This joins a gearmotor to the back of a worm gearbox and keeps the two shafts in line. From the common axis, the gearbox face extends 23 mm to each side, 15.5 up and 14.5 down, where the housing's foot begins. It has a 16 mm bore and M3 threads 9 mm above and below the axis, 18.7 to each side. The motor is 28 mm across, with a 12 mm pilot 2 mm long and four M2.5 threads on a 23 mm circle at 45°. Its 4 mm shaft reaches 14 mm and must enter the worm, so spend little length between the two faces. Torque is 0.4 N m, 0.55 at the current limit; the worm's thrust stays in its own bearings. A mechanic must be able to take motor and plate off together from behind. Forty a year, in dry dust.

The motor's threads face the gearbox, so its screws can't be reached once it is in place. The plate therefore goes on the motor first. Four M2.5 screws are countersunk from the gearbox side, then four M3 screws from the motor side hold the pair. Those sit 20.8 mm from the axis, outside the 14 mm radius of the can, so a key passes straight by once the motor's shroud is off. The shroud's four screws also hold the gearbox to the deck, so the arm must be propped before they come out. The set screw that grips the motor's shaft in the worm is loosened first, through the grease plug's hole on top. It turns with the worm, so the motor is first run until the screw lies under the hole. A dead motor can't do that, nor can the arm turn the worm, whose lead angle is only 3.6°; motor and plate may then not come off from behind, and that need is missed. The worm must change: a D-shaped bore to suit the flat on the motor's shaft, in place of the set screw, lets the shaft slide out at any angle.

Three millimetres is enough to sink both kinds of head flush and costs little shaft length. A spigot 15.95 mm across and 1.5 long centres in the gearbox, and a 12.05 mm bore through it takes the motor's pilot. Both are cut in one set-up, because their run-out would go straight into the worm.

The outline is 46 by 29.7 mm and stops 0.3 mm above the foot. It is milled from aluminium and anodised black.

CAD program (CadQuery, mm):

```python
"""Lift motor plate.

The origin lies on the common axis, in the face that meets the motor; x points up, and z toward the gearbox.
"""

import cadquery as cq

DECK = 95.5
PLAY = 0.05
PIVOT_Z = 88
LIFT_TOP = 43.5
LIFT_HALF = 23
FOOT_T = 6
FOOT_Z = DECK - PIVOT_Z
WORM_MODULE = 1
WORM_D = 16
WORM_TEETH = 40
WORM_Z = (WORM_D + WORM_MODULE * WORM_TEETH) / 2
WORM_THROAT = 16
LIFT_PLATE_T = 3
LIFT_PILOT = 12
LIFT_PCD = 23
CLEARANCE = {2: 2.4, 2.5: 2.9, 3: 3.4, 4: 4.5, 5: 5.5, 6: 6.6}
SUNK_HEAD = 2.24  # ISO 10642 head, in diameters


def sunk(d):
    """Drill, mouth and angle of a countersunk hole; d is the screw's size."""
    return CLEARANCE[d], SUNK_HEAD * d + 0.1, 90


FOOT_TOP = FOOT_Z + FOOT_T
PLATE_SPIGOT = 1.5

height = LIFT_TOP - FOOT_TOP - 0.3

result = (
    cq.Workplane("XY")
    .box(height, 2 * LIFT_HALF, LIFT_PLATE_T, centered=(True, True, False))
    .translate((LIFT_TOP - WORM_Z - height / 2, 0, 0))
    .edges("|Z")
    .fillet(1)
    # motor screws, sunk in the gearbox side
    .faces(">Z")
    .workplane(origin=(0, 0, 0))
    .polarArray(LIFT_PCD / 2, 45, 360, 4)
    .cskHole(*sunk(2.5))
    # plate screws, sunk in the motor side
    .faces("<Z")
    .workplane(origin=(0, 0, 0))
    .rarray(2 * 9, 2 * 18.7, 2, 2)
    .cskHole(*sunk(3))
    # spigot and pilot
    .faces(">Z")
    .workplane(origin=(0, 0, 0))
    .circle((WORM_THROAT - PLAY) / 2)
    .extrude(PLATE_SPIGOT)
    .faces(">Z")
    .workplane(origin=(0, 0, 0))
    .hole(LIFT_PILOT + PLAY)
)
```
